Four long screws hold a servo motor together, pulling its front flange, housing and rear shield into one stack. We need 80,000 a year. All distances are from the motor's mounting face, which bolts flat against the machine, so nothing may stand above it. Each screw enters there through a Ø9.5 counterbore, 5.5 mm deep, and a Ø5.5 hole, then runs along a Ø6 channel in the housing. At 127 mm it meets the shield, which has a blind M5 × 0.8 thread, full to 137 mm. All three parts are aluminium. The joints pass 12 N·m in peaks by friction, at about 50 mm radius. The case warms from 20 to 80 °C in service. Hose water can reach the screws, as they run outside the seals.

Heat, more than torque, decides the steel. Tightened to 3 N·m, each screw clamps with about 3/(0.2 × 0.005) = 3,000 N, and four hold 4 × 3,000 × 0.15 × 0.05 = 90 N·m by friction, against 12. When the case warms by 60 K, the aluminium outgrows the screw by 0.07%. That adds up to 0.0007 × 205,000 = 140 MPa in the shank, or 2,800 N. The thread then sees 5,800/14.2 = 410 MPa. A soft screw that yields at 340 MPa would stretch and clamp a third less afterwards, so this one is bolt steel hardened to 28 HRC.

The shank is 130 mm long: 121.5 mm of clamped parts and 8.5 mm in the shield, ending 1.5 mm before the full thread does. The head, Ø8.5 and 5 mm high, stays 0.5 mm below the mounting face and has a 4 mm hexagon socket. It is cold headed, the last 22 mm are thread-rolled, and zinc plating protects it from the water.

The model, in CadQuery:

```python
"""Tie screw. An M5 socket screw, longer than any stock size.

z = 0 is the underside of the head, 5.5 mm below the motor's mounting face; the shank runs from there to z = -130, into the motor.
"""

import math

import cadquery as cq

TIE_L = 130
TIE_HEAD = 8.5


def section(points):
    """Half section through (r, z), to revolve about the axis."""
    return cq.Workplane("XZ").polyline(points).close()


def shank(size, length):
    return [(size / 2, 0), (size / 2, 0.12 * size - length), (0.38 * size, -length), (0, -length)]


size = 5
length = TIE_L
head = TIE_HEAD
socket = 4

screw = section(
    [(0, size), (0.45 * head, size), (head / 2, 0.9 * size), (head / 2, 0), *shank(size, length)]
).revolve(360, (0, 0, 0), (0, 1, 0))
screw = screw.cut(
    cq.Workplane("XY", origin=(0, 0, size))
    .polygon(6, socket / math.cos(math.pi / 6))
    .extrude(-size / 2)
)

result = screw
```
